Design the pane through which a lit two-line display is read. It closes an opening in a 3 mm acrylic cover sheet, silvered on its underside. Take the opening's centre and the sheet's upper face as datum.

The opening goes through at 60.4 x 13.9 mm. From above it has a rebate of 64 x 17.5 mm, 1.5 deep, with corners of radius 1.2, whose floor is bare acrylic. The characters fill 56.2 x 11.5 mm, centred. The display's metal frame begins 4.2 mm below the datum, and nothing may touch it.

The cover gets wet and is wiped, so the pane must be flush and tight. Someone may lean on it with 100 N. The circuitry round the characters shouldn't show. Quantity: 20 a year.

Smoked acrylic lets the lit characters through and hides what lies round them. It is also the cover's own material, so it cements well and expands alike.

I use the full 3 mm of thickness, with a step. The upper half is a brim of 63.6 x 17.1 mm, 1.5 thick, which lies in the rebate flush with the cover. The lower half, 60 x 13.5 mm, fills the opening and ends level with the cover's underside, so 1.2 mm stays free above the display. There is 0.2 mm of play all round for cement.

The brim rests on about 250 mm² of rebate, so a lean of 100 N presses the joint with only 0.4 MPa and pushes it shut. The outline is laser-cut and the step is routed from below. Laser-cut acrylic crazes where cement wets it, so the pane is then annealed at 80 °C for two hours and cooled slowly before it is cemented. Corners of radius 1 clear those of the rebate.

The part in FreeCAD (millimetres):

```python
"""Window. Its underside lies at z = 0; the datum, the cover's upper face, is at z = 3."""

import FreeCAD as App
import Part
from FreeCAD import Vector

TOP_T = 3
WINDOW_W = 64
WINDOW_D = 17.5
WINDOW_GAP = 0.2
WINDOW_R = 1.2  # the cutter of the window's rebate leaves round corners
WINDOW_BRIM, WINDOW_SEAT = 1.5, 1.8  # depth and width of the rebate


def rounded_plate(width, depth, height, radius, z):
    """Plate centred on the z axis, with its underside at z and its upright edges rounded."""
    plate = Part.makeBox(width, depth, height, Vector(-width / 2, -depth / 2, z))
    upright = [e for e in plate.Edges if e.BoundBox.ZLength > height / 2]
    return plate.makeFillet(radius, upright)


lower = rounded_plate(
    WINDOW_W - 2 * (WINDOW_SEAT + WINDOW_GAP),
    WINDOW_D - 2 * (WINDOW_SEAT + WINDOW_GAP),
    TOP_T - WINDOW_BRIM,
    WINDOW_R - WINDOW_GAP,
    0,
)
upper = rounded_plate(
    WINDOW_W - 2 * WINDOW_GAP,
    WINDOW_D - 2 * WINDOW_GAP,
    WINDOW_BRIM,
    WINDOW_R - WINDOW_GAP,
    TOP_T - WINDOW_BRIM,
)
window = lower.fuse(upper).removeSplitter()

result = window
Part.show(result)
```
